Design the spring contact that touches the inner cap of a fuse link and passes less than 1 mA to a blown-fuse lamp. It is held against the underside of a plastic tongue by a 1.6 mm peg with a 2.6 mm head. Measured rearward from the peg and up from that underside, the tongue ends at 2.5; an opening 4.8 mm wide in the pocket above runs from 5.0 to 15.3; and the link, 14.3 across, ends at 16.5 with its underside 4.55 up. Links slide in rearwards over the contact and are drawn out forwards. Around 0.6 N keeps the touch sure, a resistor's lead is soldered on beside the peg, and the yearly number is 100,000.

A link arriving from the peg's side should push the leaf down by itself, so the leaf leaves the tongue as a ramp of 34°. It crests 12 behind the peg, well inside the cap's length, and a short toe turns down again so that no sharp end faces the link.

Free, the crest stands about 5.6 above the tongue's underside, so a link at 4.55 presses it by 1. With bronze strip 0.2 thick and 4.2 wide, which also passes the 4.8 opening, I estimate 0.6 N. The link pushes the leaf away from the tongue, so it bends from the peg's head: 0.6 x 10.7 / 0.028 = 230 MPa, easy for hard phosphor bronze.

Stamping gives outline, 1.8 hole, solder tab and both 2 mm bends. Nickel plating keeps the surface sound.

CAD program (build123d, mm):

```python
"""Lower leaf. The peg's axis is at x = 0, y = -14.5 and the tongue's underside at z = 0.4; rearward is -y, up is +z."""

from math import cos, radians, sin
from build123d import *

LEAF_T = 0.2
LEAF_W = 4.2
DECK_V = (0.4, 1.7)
TONGUE_U = -17
PEG_U = (0.5, -14.5)
PEG_HOLE = 1.8
TAB_W = 4
TAB_X = 4.8
RAMP, RAMP_L, TOE_L, LEAF_R = 34, 10.8, 2.5, 2


def strip(points, radius, thickness, width, plane):
    """Bent strip along a middle line in the plane; radius is inside, one for all bends or one each."""
    radii = [r + thickness / 2 for r in radius] if isinstance(radius, list) else radius + thickness / 2
    with BuildPart() as part:
        with BuildLine(plane) as middle:
            FilletPolyline(*points, radius=radii)
        with BuildSketch(Plane(middle.line @ 0, x_dir=plane.z_dir, z_dir=middle.line % 0)):
            Rectangle(width, thickness)
        sweep()
    return part.part


def walk(start, *legs):
    """Points along legs of (length, heading)."""
    points = [start]
    for length, heading in legs:
        points.append((points[-1][0] + length * cos(radians(heading)), points[-1][1] + length * sin(radians(heading))))
    return points


LOWER_LEAF = walk((PEG_U[1] + TAB_W / 2, DECK_V[0] - LEAF_T / 2), (PEG_U[1] + TAB_W / 2 - TONGUE_U + 0.5, 180), (RAMP_L, 180 - RAMP), (TOE_L, 180 + RAMP))
points = LOWER_LEAF
radii = LEAF_R
peg_u = PEG_U[1]
way = -1

with BuildPart() as part:
    add(strip(points, radii, LEAF_T, LEAF_W, Plane.YZ))
    with Locations((way * TAB_X / 2, peg_u, points[0][1])):
        Box(TAB_X, TAB_W, LEAF_T)
    with Locations((0, peg_u, points[0][1])):
        Hole(PEG_HOLE / 2, LEAF_T)

result = part.part
```
